Design the fixed post that carries a belt roller's bearing on a router's motor plate.

The plate's face is the datum:
- An M6 thread in the plate lies on the roller's axis. A screw from the front passes through a washer, 12 mm across, and this post.
- The 608 bearing has an 8 mm bore and is 7 mm wide. Its near face must stand 8.5 mm from the plate.
- The bearing's inner ring is 12.5 mm outside. It must be held fast, while the outer ring and the roller turn free.
- The belt presses the bearing sideways with 130 N, always the same way.

The roller must come off with one hex key when its bearing is worn. We need 240 a year, for dusty indoor use.

The post has two diameters. A 12 mm body, 8.5 mm long, sets the bearing's distance and stays within the 12.5 mm inner ring, so it can't rub on the outer one. A 7.99 mm spigot slides into the bearing's bore. It is 6.5 mm long, 0.5 mm short of the far face, so the washer clamps the inner ring and not the spigot's end.

The 130 N act 12 mm from the plate, a tipping moment of 1.6 N m. The foot bears out to a 5.7 mm radius, inside its chamfer, so against tipping the screw must hold with at least 275 N. Slipping asks for more: only friction keeps the post from moving sideways, and at a coefficient of 0.15 that takes 130 / 0.15 = 870 N. Both are far below the several thousand newtons that a tightened M6 gives.

The 6.2 mm bore for the screw leaves a spigot wall of only 0.9 mm. That is why I turn the post from steel; free-cutting bar does it in one clamping, and it is blackened against rust.

CAD program (FreeCAD, mm):

```python
"""Idler post."""

import FreeCAD as App
import Part
from FreeCAD import Vector

RING_EDGE = 0.3
BEARING_608 = (8, 22, 7, 12.5)
JOURNAL_D, _, BEARING_W = BEARING_608[:3]
PULLEY_HUB = 6
PULLEY_FACE = 8
FRAME_L = 700
MOTOR_PLATE_T = 6
POST_D = 12
POST_BORE = 6.2
PULLEY_X = FRAME_L / 2 + 7
BELT_X = PULLEY_X + PULLEY_HUB + 1 + PULLEY_FACE / 2
POST_L = BELT_X - BEARING_W / 2 - FRAME_L / 2 - MOTOR_PLATE_T


def turned(points):
    """Revolves a half section of (radius, z) points about z."""
    corners = [Vector(r, 0, z) for r, z in points]
    face = Part.Face(Part.makePolygon(corners + corners[:1]))
    return face.revolve(Vector(0, 0, 0), Vector(0, 0, 1), 360)


POST_R, POST_END = (JOURNAL_D - 0.01) / 2, POST_L + BEARING_W - 0.5
POST_OUTLINE = [(POST_R - RING_EDGE, POST_END), (POST_R, POST_END - RING_EDGE), (POST_R, POST_L), (POST_D / 2, POST_L), (POST_D / 2, RING_EDGE), (POST_D / 2 - RING_EDGE, 0)]

post = turned([(POST_BORE / 2, POST_END), *POST_OUTLINE, (POST_BORE / 2, 0)])

result = post
Part.show(result)
```
